- Load-carrying lower half of a robot's outer arm; holds three drives and the lifting shaft. IP54, 300 a year.
- Datum: elbow axis and reducer output face; nose toward -x.
- Elbow: Ø115 output, sixteen M5 on Ø100, first at 11.25°. Its Ø45 input stands through the middle, up to height 26. Seal lip at radius 77, height -18. Fixed stop tooth at radius 61.5 to 70.5, up to height -1, with a shoulder 24 wide up to -15; two 11 × 19 buffers at radius 66.5, ±166°; 10 kN.
- From below at height 0: spline nut Ø58, flange Ø76, at x -450, six M4 on Ø67 from 0°; linear bush Ø32 at x -365, four M5 on Ø43 from 45°; nose cover, M4 at (-449, ±45.5), (-310, ±40).
- Ball-nut bridge at 72: M6 (-504, 0), (-402, ±54); 5 mm dowels (-422, ±54).
- Drive plates, M5. At 47: (52.7, ±56), (96.7, ±48), (74.7, 53). At 70: (-309.9, ±55), (-269.9, ±55), (-269.9, 0). At 56.5: (-147, ±55), (-97, ±55), (-184, 0).
- Sleeve plate at 47: M4 (30, ±71). Earth lug at 47: M4 (-40, -62).
- Pad on the nose at x -520: four blind M4 at y ±10, heights 11 and 36.
- Upper cover: ten M5, seat at 102.
- Lift stops: 16 kN up or down at the shaft.

So many seats at different heights, in one stiff sealed shell, make this an open casting. A356 is sand cast with the open side down, so that the risers stand on the heavy neck. The drives come in from above, and their posts are milled from there; the elbow and nose faces are milled from below.

- **Shell:** 664 mm long, 5 mm walls leaning 3.5° for the pattern, 6 mm floor. The elbow face is 12 mm thick under the M5 heads.
- **Posts:** each plate stands on cast posts, Ø14 at the top, milled to height. Webs 6 mm thick tie most of them to the walls or to one another.
- **Nose:** the floor is 10 mm thick round the spline nut. An upward blow shears it with 16,000 / (π × 76 × 10) = 7 MPa.
- **Alignment:** the spline nut and the ball nut share one shaft, so the nut's bore, the bush's bore and the bridge's dowel holes are made in one set-up, from above.
- **Stop:** a 12 mm wide groove in the neck clears the tooth; pockets at its ends back the buffers.
- **Casting:** two ribs, 15 by 10 mm, feed metal from the heavy neck to the posts of the roll and lift drives. The pad on the nose stands over 2 mm proud of the wall above it and would lock the pattern in the sand, so it must be a loose piece of the pattern.

The model, in FreeCAD:

```python
"""Second arm tub. Heights are above the robot's mounting plane: the brief's height 0 is z = 428."""

import math
import FreeCAD as App
import Part
from FreeCAD import Vector

ARM_2 = 450
ROD_OFFSET = 85
J2_RANGE = 150
AXIS, QUILL, ROD = [(0, 0)], [(-ARM_2, 0)], [(ROD_OFFSET - ARM_2, 0)]
STOCK = 2.5  # on machined faces of castings
DRAFT = math.tan(math.radians(1.5))
LEAD_IN, GLUE_PLAY = 0.5, 0.1
LAND_D = {3: 6, 4: 8, 5: 10}  # a bare land that stands through the gasket takes each cover screw's force and earths the cover
PITCH = {3: 0.5, 4: 0.7, 5: 0.8, 6: 1, 8: 1.25, 10: 1.5}
CLEAR = {3: 3.4, 4: 4.5, 5: 5.5, 6: 6.6, 8: 9}


def polar(radius, angle, about=(0, 0)):
    return about[0] + radius * math.cos(math.radians(angle)), about[1] + radius * math.sin(math.radians(angle))


def ring(circle, count, start=0, about=(0, 0)):
    return [polar(circle / 2, start + 360 * k / count, about) for k in range(count)]


def four(a, b, about=(0, 0)):
    return [(about[0] + sa * a, about[1] + sb * b) for sa, sb in ((1, 1), (-1, 1), (-1, -1), (1, -1))]


def both_sides(points):
    return [(x, side * y) for x, y in points for side in (1, -1)]


def oblong(length, width, radius, about=(0, 0)):
    return [(x, y, radius) for x, y in four(length / 2 - radius, width / 2 - radius, about)]


REDUCER = {
    1: dict(d=170, hub=140, shaft=59, bore=46, seat=54, flange=30, back=116, outer=ring(158, 12, 15), inner=ring(122, 16, 11.25), screw=6, end=ring(52.5, 6)),
    2: dict(d=142, hub=115, shaft=45, bore=36, seat=48, flange=22, back=100, outer=ring(132, 12, 15), inner=ring(100, 16, 11.25), screw=5, end=ring(40.5, 6)),
}
INPUT_TOP = 26
OUTPUT_FLOOR = 12
DRIVE_RISE = 47
OUTPUT_Z = {1: 232, 2: 428}
DRIVE_Z = {j: OUTPUT_Z[j] + DRIVE_RISE for j in (1, 2)}  # underside of the motor plate
SEAM_Z = {1: 216, 2: 407}
SEAM_GAP = 3
MARK_LENGTH, MARK_D = 9, 2
GEARBOX = dict(pilot=72, nose=20, flange=93, thick=10, holes=ring(82, 6, 30), length=28, output=54, out=28, ends=ring(32, 8, 22.5), thread=11)
CENTRES = {1: 73.9, 2: 74.7, 3: 134.1, 4: 328}
BELT_WIDTH = {1: 15, 2: 15, 3: 15, 4: 20}
PULLEY_WIDTH = {j: width + 2 for j, width in BELT_WIDTH.items()}
PULLEY_PILOT = 3
PULLEY_Z = {1: OUTPUT_Z[1] + INPUT_TOP - PULLEY_PILOT, 2: OUTPUT_Z[2] + INPUT_TOP - PULLEY_PILOT, 3: 475, 4: 442.5}
FLOOR_HOLE, FLOOR_SPOT = {1: 80, 2: 66}, {1: 136, 2: 114}
J2_STOP, TRACK_R, TRACK_WIDTH, TRACK_RELIEF, TRACK_Z = J2_RANGE + 2, 66.5, 12, (13, 414), 428
TOOTH_FLANK = 14
TRACK_END, TRACK_BUFFER = J2_STOP + TOOTH_FLANK, (11, 19, 2)  # across, along, corner
TRACK_POCKET = TRACK_RELIEF[0], TRACK_BUFFER[1] + GLUE_PLAY, 3  # it backs the buffer, and leaves it room to bulge
PLATE, POST_D, POST_SPOT, POST_WEB, POST_THREAD = 6, 14, 20, 6, 10.5
FEED_RIB, FEED_RIB_END = (15, 10), -50  # width and height over the floor; it ends over the neck
PLATE_POSTS = dict.fromkeys((1, 2), both_sides([(-22, 56), (22, 48)])) | {3: both_sides([(6, 55), (46, 55)]), 4: four(25, 55)}
CAM_POST = {1: (0, 53), 2: (0, 53), 3: (46, 0), 4: (-62, 0)}
PLATE_Z = DRIVE_Z | {3: 498, 4: PULLEY_Z[4] + PULLEY_WIDTH[4] + 1 - PULLEY_PILOT + GEARBOX["out"] - PLATE}
SLEEVE_POSTS = both_sides([(30, 71)])
SLEEVE_SPOT = 16
EARTH_POST = {1: (-77, -8), 2: (-40, -62)}
BODY = [(-451, 0, 70, 3500), (55, 0, 88, 3500)]
TUB_BOTTOM, TUB_TOP, TUB_LEAN, TUB_WALL, TUB_FLOOR = 432, 526, math.tan(math.radians(3.5)), 5, 438
BEAD = 4
COVER_Z = TUB_TOP + BEAD
COVER_STATIONS, COVER_SCREW_INSET, RECESS_TOP, RECESS = (-480, -336, -195, -52, 91), 9, 496, (14.5, 11)
TUB_NECK_R, TUB_KEEL = 81, [(-300, 30, 432.5), (-60, 42, 418)]
NOSE_X, NOSE_PAD, NOSE_PAD_TOP, NOSE_THREAD, NOSE_HOLES = -520, 34, 474, 5, four(10, 12.5, (0, 451.5))
NOSE_BOSS = 13  # from the nose pad's face to the back of the boss that keeps its holes blind
NOSE_COVER = [(-449, 0, 50.5), (-320, -31, 21), (-320, 31, 21)]
NOSE_SEAT = 428
NOSE_FLANGE = (424, 1)
COVER_THREAD = {"bottom": 7.5, "rear": 8.5, "lid": 10, "cap": 8.5, "nose": 7.5, "tower": 7.5, "user": 6.5}  # blind, so that none passes a gasket
NOSE_SCREWS = both_sides([(-449, 45.5), (-310, 40)])
SPLINE_CIRCLE = 36
SPLINE_NUT = dict(d=58, flange=76, holes=ring(67, 6), rotor=46, ends=ring(SPLINE_CIRCLE, 6), dowels=ring(SPLINE_CIRCLE, 2, 90), bottom=400)
BUSH = dict(d=32, length=42, flange=54, thick=8, holes=ring(43, 4, 45))  # LMF20UU
BRIDGE_Z = 500
DOWEL_PRESS = 4.98
BRIDGE_SCREWS, BRIDGE_DOWELS = [(-54, 0), (48, 54), (48, -54)], both_sides([(28, 54)])
UP = Vector(0, 0, 1)
XY = App.Placement()
NOSE = App.Placement(Vector(NOSE_X, 0, 0), App.Rotation(Vector(0, -1, 0), Vector(0, 0, 1), Vector(-1, 0, 0), "ZXY"))


def legs(circles, grow=0):
    """The plan as a chain of (start, end, centre); a straight leg has no centre."""
    joints = []
    for a, b in zip(circles, circles[1:] + circles[:1]):
        span, heading = math.dist(a[:2], b[:2]), math.degrees(math.atan2(b[1] - a[1], b[0] - a[0]))
        if len(a) > 3:
            near, far = a[3] - a[2], a[3] - b[2]
            centre = polar(near, heading + math.degrees(math.acos((near**2 + span**2 - far**2) / (2 * near * span))), a)
            angles = [math.degrees(math.atan2(c[1] - centre[1], c[0] - centre[0])) for c in (a, b)]
        else:
            centre, angles = None, [heading - math.degrees(math.acos((a[2] - b[2]) / span))] * 2
        joints.append((polar(a[2] + grow, angles[0], a), polar(b[2] + grow, angles[1], b), centre))
    chain = []
    for circle, before, after in zip(circles, joints[-1:] + joints, joints):
        chain += [(before[1], after[0], circle[:2])] * (circle[2] + grow > 0) + [after]
    return chain


def plan(circles, grow=0, z=0, on=XY):
    edges = []
    for start, end, centre in legs(circles, grow):
        first, last = (on.multVec(Vector(*p, z)) for p in (start, end))
        if centre:
            a, b = (math.degrees(math.atan2(p[1] - centre[1], p[0] - centre[0])) for p in (start, end))
            middle = polar(math.dist(start, centre), a + (b - a) % 360 / 2, centre)
            edges.append(Part.Arc(first, on.multVec(Vector(*middle, z)), last).toShape())
        else:
            edges.append(Part.LineSegment(first, last).toShape())
    return Part.Wire(edges)


def plans(circles, *levels, on=XY):
    return [plan(circles, grow, z, on) for z, grow in levels]


def drafted(circles, z0, z1, grow=0, on=XY):
    """Two plans, the second smaller by the draft."""
    return plans(circles, (z0, grow), (z1, grow - abs(z1 - z0) * DRAFT), on=on)


def loft(sections):
    return Part.makeLoft(sections, True, True)


def on_body(x, inset):
    """The point at this station that lies so far inside the second arm's outline."""
    nose, tail = BODY
    side = next(centre for start, end, centre in legs(BODY) if centre[1] < -nose[2])
    centre, radius = (nose, nose[2]) if x < nose[0] else (tail, tail[2]) if x > tail[0] else (side, nose[3])
    return x, round(centre[1] + math.sqrt((radius - inset) ** 2 - (x - centre[0]) ** 2), 1)


def shifted(points, by):
    return [(x + by[0], y + by[1], *rest) for x, y, *rest in points]


def arc_slot(radius, width, middle, span, z):
    a, b = middle - span / 2, middle + span / 2
    inner, outer = radius - width / 2, radius + width / 2
    arcs = [
        (polar(outer, a), polar(outer, middle), polar(outer, b)),
        (polar(outer, b), polar(width / 2, b + 90, polar(radius, b)), polar(inner, b)),
        (polar(inner, b), polar(inner, middle), polar(inner, a)),
        (polar(inner, a), polar(width / 2, a - 90, polar(radius, a)), polar(outer, a)),
    ]
    return Part.Face(Part.Wire([Part.Arc(*(Vector(*p, z) for p in points)).toShape() for points in arcs]))


def motor_posts(j):
    """The posts of a motor's plate, the eccentric's last, about the driven pulley's axis."""
    return shifted([*PLATE_POSTS[j], CAM_POST[j]], (CENTRES[j], 0))


COVER_SCREWS = both_sides([on_body(x, COVER_SCREW_INSET) for x in COVER_STATIONS])
TUB_POSTS = [(shifted(motor_posts(j), (AXIS if j == 2 else QUILL)[0]), PLATE_Z[j], 5, POST_SPOT) for j in (2, 3, 4)]
TUB_POSTS += [(SLEEVE_POSTS + [EARTH_POST[2]], DRIVE_Z[2], 4, SLEEVE_SPOT)]
BRIDGE_POSTS = shifted(BRIDGE_SCREWS + BRIDGE_DOWELS, QUILL[0])


def boss(points, d, z0, z1, d1=None, on=XY):
    """Cylinders, or cones from d at z0 to d1 at z1."""
    (low, d_low), (high, d_high) = sorted([(z0, d), (z1, d1 or d)])
    way = on.Rotation.multVec(UP)
    feet = [on.multVec(Vector(x, y, low)) for x, y in points]
    if d1:
        return [Part.makeCone(d_low / 2, d_high / 2, high - low, foot, way) for foot in feet]
    return [Part.makeCylinder(d / 2, high - low, foot, way) for foot in feet]


def hole(part, points, d, z0, z1, d1=None, on=XY):
    return part.cut(boss(points, d, z0, z1, d1, on))


def seat(part, points, d, mouth, floor, on=XY):
    """A bore with a lead-in at its mouth."""
    part = hole(part, points, d, mouth, floor, on=on)
    return hole(part, points, d + 2 * LEAD_IN, mouth, mouth + math.copysign(LEAD_IN, floor - mouth), d, on)


def tapped(part, points, size, mouth, depth, on=XY):
    """Blind threads, drilled three pitches deeper; the depth is signed."""
    part = hole(part, points, size, mouth, mouth + depth, on=on)
    return hole(part, points, round(size - PITCH[size], 1), mouth, mouth + depth + math.copysign(3 * PITCH[size], depth), on=on)


def block(xs, ys, zs):
    return Part.makeBox(*(b - a for a, b in (xs, ys, zs)), Vector(xs[0], ys[0], zs[0]))


def posts(room, points, floor, top):
    """Left standing in a cored room."""
    return hole(room, points, POST_D + 0.4 + (top - floor) * DRAFT, floor - 1, top + STOCK, POST_D)


def web(room, start, end, floor, top):
    """A rib that is left standing in a cored room."""
    return room.cut(loft(drafted([(*start, POST_WEB / 2), (*end, POST_WEB / 2)], floor - 1, top, (top - floor) * DRAFT / 2)))


def face_off(part, z0, z1):
    return part.cut(block((-900, 900), (-900, 900), (z0, z1)))


def zero_mark(part, point, seam, way):
    return hole(part, [point], MARK_D + 0.8, seam - way * 2 * STOCK, seam + way * MARK_LENGTH, MARK_D)


def edges_at(part, z):
    return [e for e in part.Edges if abs(e.CenterOfMass.z - z) < 0.01 and all(abs(v.Z - z) < 0.01 for v in e.Vertexes)]


def blend(part, feature, radius):
    """Adds a feature and rounds its junction."""
    skins = part.Shells[0], feature.Shells[0]
    whole = part.fuse(feature)
    junction = []
    for e in whole.Edges:
        middle = Part.Vertex(e.valueAt((e.FirstParameter + e.LastParameter) / 2))
        if all(middle.distToShape(skin)[0] < 0.01 for skin in skins):
            junction.append(e)
    return whole.makeFillet(radius, junction)


def tub_sections(floor, top, wall=0):
    return plans(BODY, *((z, (z - TUB_TOP) * TUB_LEAN - wall) for z in (floor, top)))


def recess_plan(x, y, radius):
    """A screw's channel, open to the side of the second arm."""
    about = BODY[0] if x < BODY[0][0] else BODY[1] if x > BODY[1][0] else (x, 0)
    return [(x, y, radius), (*polar(16, math.degrees(math.atan2(y - about[1], x - about[0])), (x, y)), radius + 0.5)]


def tub_skin():
    skin = loft(tub_sections(TUB_BOTTOM, COVER_Z + STOCK))
    skin = skin.makeFillet(2.5, edges_at(skin, TUB_BOTTOM))
    neck = boss(AXIS, 2 * TUB_NECK_R + 1.5, TUB_BOTTOM + 1, SEAM_Z[2] + SEAM_GAP - STOCK, 2 * TUB_NECK_R)[0]
    neck = neck.rotated(Vector(0, 0, 0), UP, 180)  # the seam edge runs into the keel
    skin = blend(skin, neck, 2)
    keel = []
    for x, half, under in TUB_KEEL:
        across = App.Placement(Vector(x, 0, 0), App.Rotation(Vector(0, 1, 0), Vector(0, 0, 1), Vector(1, 0, 0), "ZXY"))
        keel.append(plan([(half + 8, 436, 1), (-half - 8, 436, 1), (10 - half, under + 2, 2), (half - 10, under + 2, 2)], on=across))
    skin = skin.fuse(loft(keel))
    skin = skin.fuse(loft(drafted(NOSE_COVER, TUB_BOTTOM + 1, NOSE_SEAT - STOCK, NOSE_FLANGE[1] + 0.5)))
    pad = oblong(NOSE_PAD, NOSE_PAD_TOP - TUB_BOTTOM - 1, 6, (0, (NOSE_PAD_TOP + TUB_BOTTOM + 1) / 2))
    skin = blend(skin, loft(drafted(pad, -12, 0, 0.3, NOSE)), 2)
    for x, y in COVER_SCREWS:
        skin = skin.cut(loft(plans(recess_plan(x, y, RECESS[1] / 2), (TUB_BOTTOM - 1, (RECESS[0] - RECESS[1]) / 2), (RECESS_TOP, 0))))
    return zero_mark(skin, (0, -TUB_NECK_R - 0.5), SEAM_Z[2] + SEAM_GAP, 1)


def tub_room():
    top, floor = COVER_Z + STOCK + 4, OUTPUT_Z[2] + OUTPUT_FLOOR + STOCK
    room = loft(tub_sections(TUB_FLOOR, top, TUB_WALL))
    room = room.makeFillet(4, edges_at(room, TUB_FLOOR))
    # Bosses and ribs
    for x, y in COVER_SCREWS:
        room = room.cut(loft(plans(recess_plan(x, y, RECESS[0] / 2 + 4.5), (TUB_FLOOR - 1, 0), (top + 1, -4))))
    room = room.cut(loft(drafted(oblong(2 * NOSE_BOSS, NOSE_PAD, 6, (NOSE_X, 0)), TUB_FLOOR - 1, NOSE_PAD_TOP)))
    for points, z, *_ in TUB_POSTS + [(BRIDGE_POSTS, BRIDGE_Z)]:
        room = posts(room, points, TUB_FLOOR, z)
    for points, z in [(points[:4], z) for points, z, *_ in TUB_POSTS[1:3]] + [(SLEEVE_POSTS, DRIVE_Z[2])]:
        for x, y in points:
            room = web(room, (x, y), (x, math.copysign(100, y)), TUB_FLOOR, z - 4)
    front, _, rear, _, cam = motor_posts(2)
    for end in front, rear:
        room = web(room, cam, end, TUB_FLOOR, DRIVE_Z[2] - 4)
    room = web(room, TUB_POSTS[1][0][-1], TUB_POSTS[2][0][-1], TUB_FLOOR, TUB_FLOOR + 24)
    # Two low ribs, through which the neck's risers feed the posts' feet while the casting freezes
    for x, y in TUB_POSTS[1][0][:2]:
        room = room.cut(loft(drafted([(end, y, FEED_RIB[0] / 2) for end in (x, FEED_RIB_END)], TUB_FLOOR - 1, TUB_FLOOR + FEED_RIB[1])))
    room = hole(room, NOSE_SCREWS, 12, TUB_FLOOR - 1, TUB_FLOOR + 2.5, 11)
    room = hole(room, AXIS, FLOOR_SPOT[2] + 6, TUB_FLOOR - 1, floor, FLOOR_SPOT[2] + 2)
    room = room.fuse(boss(AXIS, FLOOR_HOLE[2], OUTPUT_Z[2] - 5, floor + 1))
    room = room.fuse(boss(AXIS, REDUCER[2]["hub"] - 2 * STOCK, SEAM_Z[2] - 4, OUTPUT_Z[2] - STOCK))
    room = room.fuse(boss(QUILL, SPLINE_NUT["d"] - 2 * STOCK, NOSE_SEAT - STOCK - 4, TUB_FLOOR + 1))
    return room.removeSplitter()


unit, floor = REDUCER[2], OUTPUT_Z[2] + OUTPUT_FLOOR
p = tub_skin().cut(tub_room())
p = face_off(p, TUB_TOP, TUB_TOP + 10)
p = p.fuse(boss(COVER_SCREWS, LAND_D[5], TUB_TOP, COVER_Z))
p = face_off(p, 0, SEAM_Z[2] + SEAM_GAP)
p = hole(p, COVER_SCREWS, 10, RECESS_TOP - 1, RECESS_TOP + 1)
p = hole(p, COVER_SCREWS, CLEAR[5], RECESS_TOP, COVER_Z)
p = tapped(p, NOSE_HOLES, 4, 0, -NOSE_THREAD, NOSE)
# Seat on the J2 reducer
p = seat(p, AXIS, unit["hub"] + 0.04, SEAM_Z[2] + SEAM_GAP, OUTPUT_Z[2])
p = hole(p, AXIS, FLOOR_SPOT[2], floor, floor + 2 * STOCK)
p = hole(p, unit["inner"], CLEAR[5], OUTPUT_Z[2], floor)
# Track of the stop block
relief_outer, relief_inner = (
    boss(AXIS, 2 * TRACK_R + side * TRACK_RELIEF[0], 2 * SEAM_Z[2] - TRACK_RELIEF[1], TRACK_RELIEF[1])[0] for side in (1, -1)
)
p = p.cut(relief_outer.cut(relief_inner))
track_depth = Vector(0, 0, TRACK_Z - SEAM_Z[2])
p = p.cut(arc_slot(TRACK_R, TRACK_WIDTH, 0, 2 * TRACK_END, SEAM_Z[2]).extrude(track_depth))
pocket = Part.Face(plan(oblong(*TRACK_POCKET, (TRACK_R, 0)), z=SEAM_Z[2])).extrude(track_depth)
for side in (1, -1):
    p = p.cut(pocket.rotated(Vector(0, 0, 0), UP, side * TRACK_END))
# Seats of the spline nut, the linear bush and the nose cover
p = p.cut(block((NOSE_X, NOSE_COVER[1][0] + 26), (-60, 60), (NOSE_SEAT - 10, NOSE_SEAT)))
p = seat(p, QUILL, SPLINE_NUT["d"] + 0.03, NOSE_SEAT, TUB_FLOOR + 1)
p = seat(p, ROD, BUSH["d"] + 0.03, NOSE_SEAT, TUB_FLOOR + 1)
p = hole(p, shifted(SPLINE_NUT["holes"], QUILL[0]), 4, NOSE_SEAT, TUB_FLOOR + 1)
p = hole(p, shifted(BUSH["holes"], ROD[0]), 5, NOSE_SEAT, TUB_FLOOR + 1)
p = tapped(p, NOSE_SCREWS, 4, NOSE_SEAT, COVER_THREAD["nose"])
# Posts of the motor plates and the bridge
for points, z, size, spot_d in TUB_POSTS:
    p = hole(p, points, spot_d, z, TUB_TOP)
    p = tapped(p, points, size, z, -POST_THREAD)
p = hole(p, BRIDGE_POSTS, POST_SPOT - 2, BRIDGE_Z, TUB_TOP)
p = tapped(p, shifted(BRIDGE_SCREWS, QUILL[0]), 6, BRIDGE_Z, -14.5)
p = hole(p, shifted(BRIDGE_DOWELS, QUILL[0]), DOWEL_PRESS, BRIDGE_Z, BRIDGE_Z - 10)

result = p.removeSplitter()
Part.show(result)
```
